A robot's locker is a plastic tank with its front cut off. This part frames the mouth of a right-hand locker, hides the structure round it and keeps a spill inside.

Datum: x from the robot's middle plane, y from its centre (front negative), z from the locker row's middle.

- Tank: 190 x 218 mm inside, corners R5, centred at x = 101, z = -2; cut end at y = -192. A 3 mm foam seal there is squeezed to 2 mm.
- A 3 mm foam mat lies on the tank's floor and runs forward over this part's, to 16 mm inside the body's outline.
- Plates 4 mm thick lie above and below, inner faces at z = ±114. Each has 5.4 mm holes at (40, -215) and (160, -207).
- Door links swing beyond z = ±130.
- The shut door follows the body's outline (front at y = -252, corner R90); its ribs reach 12 mm in.
- A mirrored part meets it at x = 0.
- A 50 ml leak stays in. Boxes of 7.5 kg slide across, and a hand must get round them at the outer side.
- 400 a year; wiped daily.

The face follows a curved body, carries a tube and locates itself, all in one piece. Injection moulded ABS does that, and 400 a year carries the tool.

The 3 mm face lies 12 mm inside the body's outline, just behind the door's ribs. It is 248 mm high, so it covers both plates' edges as far back as y = -194 and stays 6 mm clear of the links. Round the outer corner an ear hides the upper plate's edge on to y = -170; the lower one shows there while the door is open. So the part doesn't yet hide all it should: a like ear must be added at the foot, from z = -124 to -82 and on to y = -170. From the face a tube runs back to y = -194, where the seal is squeezed by a third.

The mouth is flush with the tank at the back, and its 0.6 degree draft slopes the floor so that a spill runs inward. A 4 mm lip along the front holds it, and stands only about 1 mm above the mat, low enough to slide a box over.

The outer jamb is set back to 7 mm from the rear edge, to let a hand in. Four 5 mm pegs reach 3 mm into the plates, so no screw shows; slides in the tool form them. Inside corners have R1.5, which wipes clean.

CAD program (build123d, mm):

```python
"""Right bezel."""

import functools
import math
from build123d import *

HALF_W, HALF_D = 246, 252
FRONT_R, SIDE_R, CORNER_R = 1300, 3000, 90
SIDE_LEAN = 65  # the centre of each side's arc lies so far past y = 0, so that the body narrows toward front and rear
WALL = 3
LINER_X, LINER_W, LINER_Y, LINER_R = 101, 196, (-192, 205), 8
ROOM_H, LINER_GAP = 228, 4  # the liner is the tank; it stands on the lower plate and is free under the upper one, as its height varies
PLATE_IN = ROOM_H / 2
BEZEL_GROW, BEZEL_HALF, BEZEL_EAR, BEZEL_WALL, BEZEL_PEGS = -12, 124, 82, 2.5, ((40, -215), (160, -207))
BEZEL_ROOT = 1.5
SILL_H = 4
SEAL_GAP = 2
DRAFT = 0.6


def heading(a, b):
    return math.degrees(math.atan2(b[1] - a[1], b[0] - a[0]))


def crossing(a, ra, b, rb, side):
    """Where the circles about a and b meet, to the left (1) or right (-1) of the line from a to b."""
    d = math.dist(a, b)
    turn = math.radians(heading(a, b)) + side * math.acos((ra**2 + d**2 - rb**2) / (2 * ra * d))
    return a[0] + ra * math.cos(turn), a[1] + ra * math.sin(turn)


FRONT_C, SIDE_C = (0, FRONT_R - HALF_D), (HALF_W - SIDE_R, SIDE_LEAN)
CORNER_C = crossing(FRONT_C, FRONT_R - CORNER_R, SIDE_C, SIDE_R - CORNER_R, 1)
CORNER_FROM, CORNER_TO = heading(FRONT_C, CORNER_C), heading(SIDE_C, CORNER_C)


@functools.cache
def plan(grow=0, past=0):
    """The body's outline, grown outward. With past: its front half only, run on so far beyond y = 0."""
    corner = [Vector(CORNER_C) + Vector(CORNER_R + grow, 0).rotate(Axis.Z, a) for a in (CORNER_FROM, CORNER_TO)]
    points = [Vector(0, -HALF_D - grow), *corner, Vector(SIDE_C[0] + math.sqrt((SIDE_R + grow) ** 2 - (SIDE_LEAN - past) ** 2), past)]
    with BuildSketch() as outline:
        with BuildLine():
            for sy in (1,) if past else (1, -1):
                nose, a, b, seam = ((p.X, sy * p.Y) for p in points)
                ThreePointArc((-a[0], a[1]), nose, a)
                for sx in (1, -1):
                    RadiusArc((sx * a[0], a[1]), (sx * b[0], b[1]), -sx * sy * (CORNER_R + grow))
                    RadiusArc((sx * b[0], b[1]), (sx * seam[0], seam[1]), -sx * sy * (SIDE_R + grow))
            if past:
                Line(seam, (-seam[0], seam[1]))
        make_face()
    return outline.sketch


def prism(z0, z1, grow=0):
    return Solid.extrude(Pos(0, 0, z0) * plan(grow).face(), (0, 0, z1 - z0))


def span(x, y, z):
    """A box between two values on each axis."""
    return Solid.make_box(x[1] - x[0], y[1] - y[0], z[1] - z[0], Plane((x[0], y[0], z[0])))


def rod(at, d, z0, z1):
    """A round bar along the Z of a place."""
    return at * Solid.make_cylinder(d / 2, z1 - z0, Plane((0, 0, z0)))


ARCS = ((FRONT_C, FRONT_R, -90, CORNER_FROM), (CORNER_C, CORNER_R, CORNER_FROM, CORNER_TO), (SIDE_C, SIDE_R, CORNER_TO, -3))


def round_corner(grow, deep, z0, z1, arcs=3):
    """A band that follows the body from the front's middle round the right corner; its edges lean in, which gives them draft."""
    lean = min(0.18 * deep, (z1 - z0) / 4)
    with BuildPart() as band:
        for centre, r, start, end in ARCS[:arcs]:
            section = Wire.make_polygon([(r + grow, 0, z0), (r + grow, 0, z1), (r + grow - deep, 0, z1 - lean), (r + grow - deep, 0, z0 + lean)])
            add(Pos(*centre) * Rot(0, 0, start) * Solid.revolve(Face(section), end - start, Axis.Z))
    return band.part


def funnel(x, z, w, h, r, front, back):
    """A block with round corners that narrows by the draft from y = front to y = back, whichever way that runs."""
    with BuildPart() as block:
        with BuildSketch(Plane.XZ.offset(-front)):
            with Locations((x, z)):
                RectangleRounded(w, h, r)
        extrude(amount=front - back, taper=DRAFT)
    return block.part


BEZEL_BACK, LINER_MID, LINER_H = LINER_Y[0] - SEAL_GAP, -LINER_GAP / 2, ROOM_H - LINER_GAP


def bezel_tube(grow=0):
    """The outside of the wall round the mouth."""
    return funnel(LINER_X, LINER_MID, LINER_W - 0.1 + 2 * grow, LINER_H - 0.1 + 2 * grow, LINER_R + grow, -HALF_D + 2, BEZEL_BACK)


def bezel_mouth():
    """Flush with the liner's inside; its draft runs a spill back into the liner, and a lip stands along its front."""
    mouth = funnel(LINER_X, LINER_MID, LINER_W - 2 * WALL, LINER_H - 2 * WALL, LINER_R - WALL, BEZEL_BACK, -HALF_D + 2)
    return mouth.cut(round_corner(BEZEL_GROW + 1, WALL + 1, -BEZEL_HALF, WALL + SILL_H + 0.7 - PLATE_IN, 2))


JAMB_X, SCOOP_Y = LINER_X + LINER_W / 2 - WALL, BEZEL_BACK - 7


def bezel_scoop(grow=0):
    """The outer jamb is set back, to let a hand in."""
    with BuildPart() as scoop:
        with BuildSketch(Plane.YZ.offset(JAMB_X - 8 * (not grow))) as outline:
            floor, top, bottom = SCOOP_Y + grow, BEZEL_EAR - 10 + grow, -BEZEL_EAR - 8 - grow
            Polygon((floor, top), (floor - 70, top + 7), (floor - 70, bottom - 7), (floor, bottom), align=None)
            fillet(outline.vertices().group_by(Axis.X)[-1], 12 + grow)
        extrude(amount=90)
    return scoop.part


@functools.cache
def make_right_bezel():
    front = prism(-BEZEL_HALF, BEZEL_HALF, BEZEL_GROW) & span((0.3, 240), (-260, BEZEL_BACK), (-130, 130))
    with BuildPart() as bezel:
        add(round_corner(BEZEL_GROW, WALL, -BEZEL_HALF, BEZEL_HALF, 2) & span((0.3, 240), (-260, BEZEL_BACK), (-130, 130)))
        add(round_corner(BEZEL_GROW, WALL, BEZEL_EAR, BEZEL_HALF, 2) & span((0, 240), (BEZEL_BACK, -170), (-130, 130)))  # the ear that wraps the corner
        for wall in (bezel_tube(), bezel_scoop(BEZEL_WALL)):
            add(front & wall)
            fillet(bezel.edges(Select.NEW), BEZEL_ROOT)
        add([bezel_mouth(), bezel_scoop()], mode=Mode.SUBTRACT)
        behind_lip = bezel.edges().filter_by(lambda e: abs(e.center().Z + PLATE_IN - WALL) < 2 and abs(e.center().X - LINER_X) < LINER_W / 2 - WALL and e.bounding_box().max.Y < BEZEL_BACK - 1)
        fillet(behind_lip, BEZEL_ROOT)
        add([rod(Pos(*p), 5, *z) for p in BEZEL_PEGS for z in ((-PLATE_IN - 3, 1 - PLATE_IN), (PLATE_IN - LINER_GAP - 1, PLATE_IN + 3))])
    return bezel.part


result = make_right_bezel()
```
